Grippers bolt to this piece, the last one on a robot arm. Measure from the output face of the last reducer, z outward.

That output is 62 mm across, with a 30 mm centring recess 2.3 deep and six M3 threads on a 54 mm circle, at 0°, 60° and so on. Tools need a face at z 11 with six M4 threads on the same 54 mm circle at 30°, 90° and so on, a centring boss 45 mm across and 7 high, and a 3 mm pin hole at 44° on that circle. A fixed 12 mm tube comes through the centre and ends at z 10. This piece turns round it at up to 800°/s, and must carry a 12 x 21 x 5 ball bearing and a 12 x 19 x 5 lip seal for it, with the bearing on the reducer's side. At the joint's zero, a notch in its rim must line up with the fixed mark on the wrist, at -90°.

The tool weighs 4 kg and peak torque is 18 N m. Tools are changed often. 1,500 a year.

Frequent tool changes wear threads and the centring boss, so I use C45 steel, turned from bar, drilled and blackened. The spigot and the bearing seat lie at the same end, so one grip can turn both true to each other.

Both sets of screws share the 54 mm circle, so they alternate. The M3 heads rest 5 mm below the tool face in 6 mm counterbores, with 6 mm of steel under them, and a tool can lie flat over them. At 18 N m each carries 18 / 0.027 / 6 = 111 N. The M4 threads are 7.5 mm deep. The body is 63 mm across, which leaves 1.5 mm of metal outside the counterbores.

From the reducer's side the bore steps down: 21 for the bearing, 19 for the seal, then a 14 mm hole that holds the seal in. The bearing seat starts inside the 2 mm spigot, which saves length. A notch in the rim marks zero.

CAD program (build123d, mm):

```python
"""Tool flange."""

import math
from collections import namedtuple
from functools import cache
from build123d import *

WRIST = 75
MARK, MARK_DEPTH, MARK_LENGTH = 4, 1.5, 5
WAYS = {"+x": (1, 0, 0), "-x": (-1, 0, 0), "+y": (0, 1, 0), "-y": (0, -1, 0), "+z": (0, 0, 1), "-z": (0, 0, -1)}
CENTRE = [(0, 0)]
LEAD = 0.4
PITCH = {3: 0.5, 4: 0.7, 5: 0.8, 6: 1, 12: 1}
CLEAR = {3: 3.4, 4: 4.5, 5: 5.5, 6: 6.6}
COUNTERBORE = {3: 6, 4: 8, 5: 9.5}


def polar(r, angle, centre=(0, 0)):
    return centre[0] + r * math.cos(math.radians(angle)), centre[1] + r * math.sin(math.radians(angle))


def bolt_circle(d, count, start=0, centre=(0, 0)):
    return [polar(d / 2, start + 360 * k / count, centre) for k in range(count)]


def oblong(u0, u1, v0, v1, r):
    """The corner circles of a rounded rectangle."""
    return [(u0 + r, v0 + r, r), (u1 - r, v0 + r, r), (u1 - r, v1 - r, r), (u0 + r, v1 - r, r)]


Reducer = namedtuple("Reducer", "kind ratio rated peak od ft pcd n m fixing body depth nose outz outd opcd on om shaft bore ind end ipcd grams")
R6 = Reducer("hollow wrist unit 14", 50, 5.4, 18, 84, 17, 77, 12, 3, "sunk", 54, 7, 0, 18, 62, 54, 6, 3, 18, 14, 17, 16.5, 0, (360, 200, 22))
J6_SEAT = -46
TUBE_BEARING = (12, 21, 5)
LIP_SEAL = (12, 19, 5)
FLANGE_D, FLANGE_BOSS, FLANGE_BORE, FLANGE_SPIGOT = 63, (45, 7), 26, (30, 2)
SLIP = 0.04
LIGHT_PRESS = 0.01


def level(axis, height):
    """The plane across an axis. Its two coordinates are (y, z), (x, z) or (x, y)."""
    return {"x": Plane.YZ.offset(height), "y": Plane.XZ.offset(-height), "z": Plane.XY.offset(height)}[axis[-1]]


def frame(way, height, point=(0, 0), x=None):
    """A place on that plane whose z looks along way."""
    return Location(Plane(level(way, height).from_local_coords(point), WAYS.get(x, x) or level(way, 0).x_dir, WAYS[way]))


def tangent(first, second, inset=0):
    """The ends of the straight from one circle (u, v, r) to the next."""
    (a, ra), (b, rb) = [(Vector(u, v), r - inset) for u, v, r in (first, second)]
    heading = math.atan2((b - a).Y, (b - a).X) + math.asin((ra - rb) / (b - a).length)
    out = Vector(math.sin(heading), -math.cos(heading))
    return a + out * ra, b + out * rb


def outline(circles, inset=0):
    """A closed run of arcs and tangents, anticlockwise round circles (u, v, r)."""
    runs = [tangent(a, b, inset) for a, b in zip(circles, circles[1:] + circles[:1])]
    edges = []
    for (p, q), (following, _) in zip(runs, runs[1:] + runs[:1]):
        edges += [Edge.make_line(p, q), Edge.make_tangent_arc(q, q - p, following)]
    return Wire(edges)


def prism(axis, h0, h1, circles, inset=0):
    return Solid.extrude(level(axis, h0) * Face(outline(circles, inset)), Vector(WAYS["+" + axis]) * (h1 - h0))


Cut = namedtuple("Cut", "kind name way top bottom d points rough", defaults=(CENTRE, 0))
DRILL_POINT = math.tan(math.radians(20)) / 2  # length of a 140 degree point, in diameters
TAP_RUNOUT, REAM_RUNOUT, REAM_STOCK = 2, 1, 0.2  # pitches under a thread; mm under a reamer; mm left for it


def sign(way):
    return 1 if way[0] == "+" else -1


def tapped(name, way, top, d, points, depth=None):
    return Cut("tap", name, way, top, top - sign(way) * (depth or 2 * d + 0.5), d, points)


@cache
def hole_shape(kind, d, depth):
    r = d / 2
    if kind in ("tap", "ream"):
        core, past = (d - PITCH[d], TAP_RUNOUT * PITCH[d]) if kind == "tap" else (d - REAM_STOCK, REAM_RUNOUT)
        side = [(r, 0), (r, -depth), (core / 2, -depth), (core / 2, -depth - past), (0, -depth - past - core * DRILL_POINT)]
    elif kind == "seat":
        side = [(r + LEAD, 0), (r, -LEAD), (r, -depth), (0, -depth)]
    elif kind == "lead":
        side = [(r + LEAD, 0), (r + LEAD - depth, -depth), (0, -depth)]
    else:
        side = [(r, 0), (r, -depth), (0, -depth - d * DRILL_POINT * (kind == "drill"))]
    return revolved([(0, 0), *side])


def revolved(profile):
    """A body turned about z from (radius, z) corners."""
    return Solid.revolve(Face(Wire.make_polygon([(r, 0, z) for r, z in profile])), 360, Axis.Z)


def removed(cut):
    """The metal that one feature takes away."""
    axis, depth = cut.way[1], abs(cut.top - cut.bottom)
    if cut.kind == "face":
        (u0, v0), (u1, v1) = cut.points
        return [prism(axis, cut.top, cut.bottom, oblong(u0, u1, v0, v1, 0.5))]
    if cut.kind in ("slot", "guide"):
        return [prism(axis, cut.top, cut.bottom, [(*a, cut.d / 2), (*b, cut.d / 2)]) for a, b in zip(cut.points[::2], cut.points[1::2])]
    if cut.kind == "groove":
        with BuildSketch(level(axis, cut.top)) as path:
            SlotArc(Edge.make_three_point_arc(*cut.points), cut.d)
        return [Solid.extrude(path.sketch.face(), Vector(WAYS[cut.way]) * -depth)]
    if cut.kind == "ring":
        mean = math.dist(*cut.points)
        return [frame(cut.way, cut.bottom) * ring(mean - cut.d, mean + cut.d, depth)]
    return [frame(cut.way, cut.top, p) * hole_shape(cut.kind, cut.d, depth) for p in cut.points]


def machined(blank, cuts):
    with BuildPart() as piece:
        add(blank)
        for cut in cuts:
            add(removed(cut), mode=Mode.SUBTRACT, clean=False)
    return piece.part


def zero_mark(j, way, top, r, angle, centre=(0, 0), length=MARK_LENGTH, depth=MARK_DEPTH):
    """A notch in a rim of radius r."""
    return Cut("slot", f"zero mark of J{j}", way, top, top - sign(way) * length, MARK, [polar(r + out, angle, centre) for out in (MARK, MARK / 2 - depth)])


def output_holes(r, start=0):
    return bolt_circle(r.opcd, r.on, start)


J6_MARK = -90
Turned = namedtuple("Turned", "outside inside cuts nose", defaults=((), (), ()))
FLANGE_H = WRIST + J6_SEAT - R6.outz
FLANGE_END, FLANGE_SEAT = FLANGE_H + FLANGE_BOSS[1], 6
BEARING_FLOOR = TUBE_BEARING[2] - FLANGE_SPIGOT[1]
SEAL_FLOOR, FLANGE_WEB = BEARING_FLOOR + 0.5 + LIP_SEAL[2], 10
TOOL_FLANGE = Turned(
    [(FLANGE_SPIGOT[0] - SLIP, -FLANGE_SPIGOT[1], 0), (FLANGE_D, 0, FLANGE_H), (FLANGE_BOSS[0], FLANGE_H, FLANGE_END)],
    [(TUBE_BEARING[1] - LIGHT_PRESS, -FLANGE_SPIGOT[1], BEARING_FLOOR), (LIP_SEAL[1], BEARING_FLOOR, SEAL_FLOOR), (14, SEAL_FLOOR, FLANGE_WEB),
     (FLANGE_BORE, FLANGE_WEB, FLANGE_END)],
    [Cut("spot", "output screw heads", "+z", FLANGE_H, FLANGE_SEAT, COUNTERBORE[3], output_holes(R6)),
     Cut("drill", "output screws", "+z", FLANGE_SEAT, -0.3, CLEAR[3], output_holes(R6)),
     tapped("tool screws", "+z", FLANGE_H, 4, output_holes(R6, 30), 7.5),
     zero_mark(6, "+z", FLANGE_H, FLANGE_D / 2, J6_MARK, depth=1),
     Cut("ream", "tool pin", "+z", FLANGE_H, FLANGE_H - 6, 3, [polar(R6.opcd / 2, 44)])])


def stepped(steps, side, nose=()):
    """The corners of a turned outside (side 1) or bore (side -1), with its edges broken."""
    corners = []
    for k, (d, z0, z1, *wide) in enumerate(steps):
        r, (before, after) = d / 2, wide or [min(LEAD, (z1 - z0) / 4)] * 2
        open_before = k == 0 or side * (d - steps[k - 1][0]) > 0
        open_after = k == len(steps) - 1 or side * (d - steps[k + 1][0]) > 0
        corners += [(r - side * before, z0), (r, z0 + before)] if open_before else [(r, z0)]
        corners += [(r, z1 - after), (r - side * after, z1)] if open_after else [(r, z1)]
    return [*nose, *corners[2:]] if nose else corners


def ring(inner, outer, width):
    with BuildPart() as piece:
        with BuildSketch():
            Circle(outer / 2)
            Circle(inner / 2, mode=Mode.SUBTRACT)
        extrude(amount=width)
    return piece.part


form = TOOL_FLANGE

outside = stepped(form.outside, 1, form.nose)
inside = stepped(form.inside, -1) or [(0, outside[0][1]), (0, outside[-1][1])]
with BuildPart() as blank:
    with BuildSketch(Plane.XZ):
        Polygon(*outside, *inside[::-1], align=None)
    revolve(axis=Axis.Z)

result = machined(blank.part, form.cuts)
```
